A decorative plate is wanted for a toy robot's chest, 100,000 a year, that reads as metal against a dark body and can't be picked off by a child. Measured from the shoulder axis, it lies on a rounded shell, 1.7 mm thick, that reaches 40 mm forward and 34 mm to each side at 7 mm below the axis, and about 34 and 26 mm at its foot 40 mm below. It must fit round a raised collar, whose outline narrows from ±31.8 mm at 16 mm above the axis to a rounded end 19.1 mm below it, and clear the round shoulders, 18.8 mm in radius about the axis.

A separate ABS moulding can be sprayed silver all over, without masking the dark shell.

- Its back follows the shell with a gap of 0.05 mm, and the plate is 1.25 mm thick, so it looks like a layer of armour and not a sticker.
- The edges stay 0.15 mm off the collar and 0.2 mm off the shoulders, which leaves room for paint.
- A bead stands 0.9 mm above the plate along the collar, and a raised middle panel 0.35 mm.
- An arch is cut from the lower edge, 12.5 mm high. One peg sits in the narrow bridge between arch and collar, and one on each flank.
- The three pegs, 2 mm across, pass through the shell. A hot punch forms heads 4 mm wide inside, where no child can reach them.
- All the pegs point straight back, so plate and pegs draw in one direction.

The part in CadQuery (millimetres):

```python
"""Chest trim, with the heads of its pegs already formed. For the plate as moulded, set staked to False."""

import math
import cadquery as cq

WALL, DRAFT, LEAN = 1.7, 0.6, 0.035  # shell wall; least draft in degrees; slope of sculpted shells at their seam
CEMENT = 0.05
PEG_D = 2.1
STAKE_D = 4
STAKE_T = 0.9
WAIST_Z = 93.5
SHOULDER_Z = 133.5
FLOOR_Z = WAIST_Z - SHOULDER_Z
TORSO = [(-43, 25.5, 32.5), (-33, 28, 38), (-21, 33, 42), (-7, 34, 41), (6, 34, 34), (15, 33, 25), (20, 27, 17), (20.6, 14, 8)]  # z, half width, reach
COLLAR = [(32.3, 30), (31.8, 16), (17.8, -19.5, 22)]
TRIM_T, TRIM_EDGE, ARCH = 1.3, [(25, -39.6), (15, -13), (13, 0), (11, 15)], (15.5, 13)
SHOULDER = 18.8  # radius
TRIM_PEGS = [(0, -24), (24.5, -14), (-24.5, -14)]


def outline(corners, grow=0.0):
    """A closed convex outline through corners (u, v) or (u, v, radius), counterclockwise, grown outward."""
    spots, bends = [cq.Vector(c[0], c[1]) for c in corners], []
    for k, corner in enumerate(corners):
        come = (spots[k] - spots[k - 1]).normalized()
        go = (spots[(k + 1) % len(spots)] - spots[k]).normalized()
        spot = spots[k] + cq.Vector(come.y + go.y, -come.x - go.x) * (grow / (1 + come.dot(go)))
        if len(corner) < 3:
            bends.append([spot])
            continue
        turn = come.getAngle(go)
        radius = corner[2] + grow
        back = radius * math.tan(turn / 2)
        middle = spot + (go - come).normalized() * (radius * (1 / math.cos(turn / 2) - 1))
        bends.append([spot - come * back, middle, spot + go * back])
    edges = []
    for bend, after in zip(bends, bends[1:] + bends[:1]):
        if len(bend) == 3:
            edges.append(cq.Edge.makeThreePointArc(*bend))
        edges.append(cq.Edge.makeLine(bend[-1], after[0]))
    return cq.Wire.assembleEdges(edges)


def both(half):
    """An outline that is symmetric about its v axis."""
    return [*((-c[0], *c[1:]) for c in half), *half[::-1]]


def slope(length, draft=DRAFT):
    return abs(length) * math.tan(math.radians(draft))


def prism(corners, start, end, draft, grow=0.0):
    """An outline extruded along x; it narrows on its way."""
    first = outline(corners, grow).moved(cq.Plane.named("YZ", (start, 0, 0)).location)
    last = outline(corners, grow - slope(end - start, draft)).moved(cq.Plane.named("YZ", (end, 0, 0)).location)
    return cq.Workplane(obj=cq.Solid.makeLoft([first, last], True))


def oval(start, end, v, a, b):
    """A loft along x through ellipses of half sizes a and b, at height v."""
    turns = [k * math.pi / 8 for k in range(16)]
    sections = []
    for x in (start, end):
        points = [cq.Vector(x, a * math.sin(t), v + b * math.cos(t)) for t in turns]
        edge = cq.Edge.makeSpline(points, periodic=True, parameters=list(range(17)))
        sections.append(cq.Wire.assembleEdges([edge]))
    return cq.Workplane(obj=cq.Solid.makeLoft(sections, True))


def layer(z0, z1):
    """A level slab with draft on both faces."""
    return (
        cq.Workplane("XZ", origin=(0, 100, 0))
        .polyline([(-10, z0 - slope(10)), (60, z0 + slope(60)), (60, z1 - slope(60)), (-10, z1 + slope(10))])
        .close()
        .extrude(200)
    )


def blended(rows):
    """Rows with their corners rounded off."""
    out = [rows[0]]
    for k, (a, b) in enumerate(zip(rows, rows[1:])):
        out.append(tuple((p + q) / 2 for p, q in zip(a, b)))
        out.append(tuple((p + 6 * q + r) / 8 for p, q, r in zip(a, b, rows[k + 2])) if k + 2 < len(rows) else b)
    return out


def way(points, k):
    """The direction of a row of points at one of them."""
    a, b = points[k] - points[max(k - 1, 0)], points[min(k + 1, len(points) - 1)] - points[k]
    if a.Length and b.Length:
        return a * (b.Length / a.Length) + b * (a.Length / b.Length)
    return a + b


def torso_body(grow=0.0):
    """The sculpted front of the torso, which swells toward +x."""
    full, grid = 2.7, []
    for z, w, ahead in blended(TORSO):
        line = []
        for k in range(15):
            c, s = math.cos(k * math.pi / 14), math.sin(k * math.pi / 14)
            f = (abs(c) ** full + abs(s) ** full) ** (-1 / full)
            rise = ahead * s * f
            line.append(cq.Vector(rise, (w - LEAN * rise) * c * f, z))
        grid.append([
            line[0] + cq.Vector(-1, LEAN, 0) * (line[0] - line[1]).Length,
            *line,
            line[-1] + cq.Vector(-1, -LEAN, 0) * (line[-1] - line[-2]).Length,
        ])

    sections = []
    for i, line in enumerate(grid):
        points = [p + way([g[j] for g in grid], i).cross(way(line, j)).normalized() * grow for j, p in enumerate(line)]
        if i in (0, len(grid) - 1):
            level = sum(p.z for p in points) / len(points)
            points = [cq.Vector(p.x, p.y, level) for p in points]
        sections.append(cq.Wire.assembleEdges([
            cq.Edge.makeSpline(points, parameters=list(range(len(points)))),
            cq.Edge.makeLine(points[-1], points[0]),
        ]))
    return cq.Workplane(obj=cq.Solid.makeLoft(sections))


def collar(grow=0.0):
    """The outer edge of the collar, drawn forward."""
    return prism(both(COLLAR), -9, 50, 1, 0.5 + grow)


def trim_pegs(places, staked):
    """From a trim through the wall of a shell. Staked, each has a head inside; as moulded, it is longer by as much."""
    out, area = [], lambda d: math.pi * d * d / 4
    inside, under_head, reach = torso_body(-WALL), torso_body(-WALL - STAKE_T), torso_body(0.7)
    for y, z in places:
        stake = cq.Workplane("YZ", origin=(1, y, z)).circle(STAKE_D / 2).extrude(69).intersect(inside)
        head = stake.cut(under_head).val()
        tip = head.Center().x + head.Volume() * (0.5 / area(STAKE_D) - 1 / area(PEG_D))
        r = (PEG_D - 0.05) / 2
        cone = cq.Solid.makeCone(r, r + slope(70 - tip), 70 - tip, cq.Vector(tip, y, z), cq.Vector(1, 0, 0))
        peg = cq.Workplane(obj=cone).intersect(reach)
        out.append(peg.union(stake).cut(under_head) if staked else peg)
    return out


def trim_edges():
    """What bounds the chest trim: the collar, the shoulders and its flanks."""
    flanks = [(TRIM_EDGE[0][0] + 1.5, -44), *TRIM_EDGE[1:], (-30, TRIM_EDGE[-1][1] + 2), (-30, -44)]
    side = cq.Workplane("XZ", origin=(0, 45, 0))
    return [collar(0.15), side.circle(SHOULDER + 0.2).extrude(90), side.polyline(flanks).close().extrude(90)]


staked = True

crease = prism(both([(23, 0), (22.5, -10), (17.5, -41)]), 20, 50, 1)
trim = (
    torso_body(TRIM_T)
    .union(torso_body(TRIM_T + 0.35).intersect(crease))
    .union(torso_body(TRIM_T + 0.9).intersect(collar(2.2)))  # bead round the collar
    .intersect(layer(FLOOR_Z + 0.2, TRIM_EDGE[-1][1] - 1))
    .cut(torso_body(CEMENT))
)
for tool in [*trim_edges(), oval(25, 51, FLOOR_Z, *ARCH)]:
    trim = trim.cut(tool)
for peg in trim_pegs(TRIM_PEGS, staked):
    trim = trim.union(peg)

result = trim
```
